A wide dresser drawer has a 4 mm bottom panel, 559 mm between the side walls, that would sag in the middle under 200 N of clothes. This part props it along the centreline, from front to rear. It takes about 125 N, spread along its length.

From the drawer front's rear face, y to the rear:

- The front has a seat for it, 60 mm wide and 6 mm deep, with 4.5 mm corner radii. The seat's lower edge is 12 mm below the panel's underside.
- The drawer's back wall stands on the panel, centred at y = 391, with a 2 mm screw pilot on the centreline. The panel has a clearance hole there.
- The panel and side walls end at y = 405.
- A rail passes 20.5 mm below the panel.

Three to a dresser, 15,000 a year; out of sight.

The part is a small beam between the front and the back wall. A strip 50 mm wide and 12 mm thick bends at 125 × 391/8 = 6,100 N·mm over 1,200 mm³, which is 5.1 MPa. Plain MDF is strong enough for that, but too limp. At 2,500 MPa and 7,200 mm⁴ it sags 5 × 125 × 391³/(384 × 2,500 × 7,200) = 5.4 mm at once. Creep under clothes that lie there for years can treble that to 16 mm, and the strip has only 8.5 mm before it rubs on the rail. So the strip is pine, with the grain lengthwise: at 10,000 MPa it sags 1.4 mm, and about 2 mm in time, which keeps it clear of the rail. Nobody sees it, so it has no coat.

The 12 mm thickness runs from the panel's underside down to the seat's lower edge and leaves 8.5 mm to the rail. At 50 mm wide, the strip's square corners clear the seat's radii.

The length is 411 mm: 6 mm in the seat, where it is glued, and 405 mm to the end of the panel. One countersunk hole at y = 391 takes a screw up through the panel into the back wall. It is a sawn rectangle with one hole, bored in a jig.

The part in CadQuery (millimetres):

```python
"""Stiffener, of pine with the grain along y.

Drawn upside down: z = 0 is its lower face in the drawer, and y = 0 the front's rear face.
"""

import cadquery as cq

SMALL_SINK = (3.4, 6)
BOX_L = 405
BACK_Y = 391
GROOVE = 6
LIP = 12
STIFFENER_W = 50


stiffener = (
    cq.Workplane("XY")
    .moveTo(0, (BOX_L - GROOVE) / 2)
    .rect(STIFFENER_W, BOX_L + GROOVE)
    .extrude(-LIP)
    .pushPoints([(0, BACK_Y)])
    .cskHole(SMALL_SINK[0], SMALL_SINK[1], 90)
)

result = stiffener
```
